A rescue buoy's hull is a hollow polyethylene moulding with a 3 mm wall. Its hatch seals with an O-ring, but the moulded seat can be out of flat by 1 in 100. This part gives the O-ring a true face.

Positions are from the middle of the hatch:
- The hull's seat is a flat recess of 266 x 196 mm, with an opening of 224 x 154, corners R27, that must stay free.
- The hatch covers 264 x 194, corners R47. Its O-ring, of 3 mm cord in a groove 3.9 wide, runs 15 mm outside the opening's edge.
- Twelve M4 screws pass through at (±37, ±84), (±119, ±26) and (±109, ±74).
- The hatch may stand up to 5 mm above the recess.
- No water may pass between this part and the hull, at 1 m depth.
- 500 a year.

Facing the moulding itself would cut into a 3 mm wall, so the flat face has to be added. It is HDPE, because that welds to the hull over its whole area and leaves no second joint to seal.

A warp of 1 in 100 over 264 mm is 2.6 mm. I rout the frame from 6 mm sheet, weld it on, and face it to 3 mm on the hull. The 3 mm of stock takes up the warp, and the hull's wall is never touched.

The frame is 20 mm wide and follows the hatch's outline. The O-ring's groove ends 17 mm from the opening, so 3 mm of land remains outside it. The twelve holes are 4.5 mm, and lie 7 mm from the opening, inside the seal. They are drilled through flange and hull together once the flange is welded on.

The part in build123d (millimetres):

```python
"""Hatch flange. z = 0 is its sealing face."""

import math
from build123d import *

LAND_T = 3
MOUTH_L, MOUTH_W, MOUTH_R, LEDGE = 224, 154, 27, 20
SCREW_LAND = 7
CLEAR = {3: 3.4, 4: 4.5, 5: 5.5}


def polar(r, angle):
    return r * math.cos(math.radians(angle)), r * math.sin(math.radians(angle))


def corners_of(length, width, y0=0):
    return [(x * length / 2, y0 + y * width / 2) for x in (-1, 1) for y in (-1, 1)]


def grown(shape, more):
    """A rounded rectangle of (length, width, radius), made larger all round."""
    return shape[0] + 2 * more, shape[1] + 2 * more, shape[2] + more


def frame_of(line, width):
    """A strip along a rounded rectangle."""
    with BuildSketch() as frame:
        RectangleRounded(*grown(line, width / 2))
        RectangleRounded(*grown(line, -width / 2), mode=Mode.SUBTRACT)
    return frame.sketch


MOUTH = (MOUTH_L, MOUTH_W, MOUTH_R)
HATCH_CORNER = polar(MOUTH_R + SCREW_LAND, 45)[0] - MOUTH_R
HATCH_SCREWS = corners_of(74, MOUTH_W + 2 * SCREW_LAND) + corners_of(MOUTH_L + 2 * SCREW_LAND, 52) + corners_of(MOUTH_L + 2 * HATCH_CORNER, MOUTH_W + 2 * HATCH_CORNER)

with BuildPart() as flange:
    with BuildSketch():
        add(frame_of(grown(MOUTH, LEDGE / 2), LEDGE))
    extrude(amount=-LAND_T)
    with Locations(*HATCH_SCREWS):
        Hole(CLEAR[4] / 2)

result = flange.part
```
